This ring stands round the lower drum of a table-mounted robot, so that anything brushing past at that height meets the ring before the drum's seam.

Requirements, with heights from the drum's foot:
- Its lower edge stands at 180 mm, and it covers the seam screw at 215 mm.
- The drum is 273 mm across, of 1.5 mm sheet. A seam strip 20 mm wide, with its screw heads, reaches 139.7 mm from the axis.
- It must slide on and off from below, with the plugs and the vacuum inlet taken out first, since the drum has to pass a 292.1 mm table opening without it.
- It may press only on the plain sheet, not on the strip, and must not dent it.
- It carries its own weight and light knocks, in a clean, dry room.
- One per robot, 150 a year.

A bore of 281 mm passes the seam's screw heads with 0.8 mm to spare. The outside is 308 mm, which makes the wall 13.5 mm. One of the flats described below thins it over the seam, but even there it stands about 7 mm proud of the screw heads. At 48 mm high, the ring reaches from 180 to 228 mm and covers the screw at 215 mm.

It is sawn from 6061-T6 tube and milled. Three flats, 145 mm from the axis, thin the wall to 4.5 mm. There an M4 x 8 set screw reaches the drum and ends 0.5 mm below the flat. Each flat has two screws, 24 mm apart in height, so the ring cannot tip. Six light contacts spread the grip over the thin sheet. The screws have flat points and are turned in to only 0.1 N m, with thread locker to keep them there. Each then presses with about 125 N, too little to dent the sheet, and at a friction of 0.15 the six hold about 110 N, against the ring's weight of 14 N. The ring is turned so that no screw lands on the strip. The top and bottom outside edges have 0.8 mm bevels.

The part in FreeCAD (millimetres):

```python
"""Collar. z = 0 is its lower edge, 180 above the drum's foot; seen from above, the drum's seam lies 10 degrees clockwise from x."""

import FreeCAD as App
import Part
from FreeCAD import Vector

BEVEL = 0.8  # on the milled edges that show
COLLAR_D = 308
COLLAR_ID = 281
COLLAR_H = 48
COLLAR_FLAT = 145
COLLAR_SCREW_Z = (12, 36)
STATIONS = (0, 120, 240)  # degrees; a flat with two set screws at each

ORIGIN = Vector(0, 0, 0)
UP = Vector(0, 0, 1)

flat = Part.makeBox(COLLAR_D, COLLAR_D, COLLAR_H, Vector(COLLAR_FLAT, -COLLAR_D / 2, 0))
collar = Part.makeCylinder(COLLAR_D / 2, COLLAR_H)
collar = collar.cut([flat.rotated(ORIGIN, UP, a) for a in STATIONS])

# Outer edges of the lower and upper faces, before the bore is cut
rims = [e for e in collar.Edges if e.BoundBox.ZLength < 1e-3]
collar = collar.makeChamfer(BEVEL, rims)

bore = Part.makeCylinder(COLLAR_ID / 2, COLLAR_H)
collar = collar.cut(bore)

holes = [
    Part.makeCylinder(4 / 2, 6, Vector(COLLAR_FLAT, 0, z), Vector(-1, 0, 0)).rotated(ORIGIN, UP, a)
    for a in STATIONS
    for z in COLLAR_SCREW_Z
]
collar = collar.cut(holes)

result = collar
Part.show(result)
```
